- Foot of a spraying drone's skid, one near each end. It takes the machine's weight and soft knocks, and gives grip on wet metal and concrete.
- Datum: the skid's end.
- Skid: aluminium tube, 20 mm outside, 1.5 mm wall, plain. Its two legs stand 130 mm apart, each 157 mm from an end.
- A push-on rubber end cap, 26 mm across, covers the first 20 mm. A joint to the leg, also 26 mm across, begins at 135 mm. Both should stay off flat ground.
- Load: 93 N standing with a full tank (37.8 kg on four feet), 278 N in a landing at 3 g.
- Must not creep along the tube, yet come off by hand at a depot.
- Sun, mud, farm chemicals, 0 to 45 °C.
- 12,000 a year.

Feet wear out first, so this one is a plain ring that pulls off once the end cap is off. EPDM stands sun, water and most farm chemicals.

Its bore is 19.5 mm, 0.5 mm under the tube. Stretched by 2.6%, it grips without adhesive or a clamp.

Outside it is 32 mm, 3 mm proud all round of the cap and the leg's joint, so the rubber meets flat ground before they do. That leaves about 6 mm of rubber under the tube to soften a landing.

The landing at 3 g sets this size. With the foot against the cap, 115 mm out from the leg, the skid bends by 278 × 115² × (2 × 115 + 3 × 130) / (6 × 69,000 × 3,750) = 1.5 mm. A 28 mm foot, 1 mm proud, is enough for standing, but its 4 mm of rubber gives roughly 0.7 mm more in that landing, so the leg's joint strikes the ground with about 1 mm still to go. At 32 mm the rubber is half as thick again and gives roughly 0.7 × 1.5 = 1 mm. With the bending that takes 2.5 mm of the 3 mm, and the joint stays about 0.5 mm clear.

It is 44 mm long and could be longer, since there is room for 115 mm; this length keeps the weight and the pull needed to remove it down. Four grooves, 1 mm deep, break up the surface for grip on wet floors, and chamfers of 3 mm, which bring the ends down to the cap's 26 mm, keep stubble from catching them.

It is press-moulded round a core.

The model, in build123d:

```python
"""Skid sleeve. z runs along the skid toward its end; z = 0 is the sleeve's inner end, 64 mm from the skid's end."""

from build123d import *

GRIP = 0.975  # a rubber piece's bore over the tube that it grips
SKID_D = 20
FOOT_D = 32  # keeps the leg's joint, 26 across, off the ground in a landing at 3 g
SKID_SLEEVE_L = 44


def ring(bore, outside, height):
    with BuildPart() as part:
        with BuildSketch():
            Circle(outside / 2)
            Circle(bore / 2, mode=Mode.SUBTRACT)
        extrude(amount=height)
    return part.part


with BuildPart() as sleeve:
    add(ring(GRIP * SKID_D, FOOT_D, SKID_SLEEVE_L))
    chamfer(sleeve.edges().filter_by(GeomType.CIRCLE).group_by(SortBy.RADIUS)[-1], 3)
    with Locations(*[(0, 0, SKID_SLEEVE_L * i / 5) for i in range(1, 5)]):
        Torus(FOOT_D / 2 + 0.5, 1.5, mode=Mode.SUBTRACT)

result = sleeve.part
```
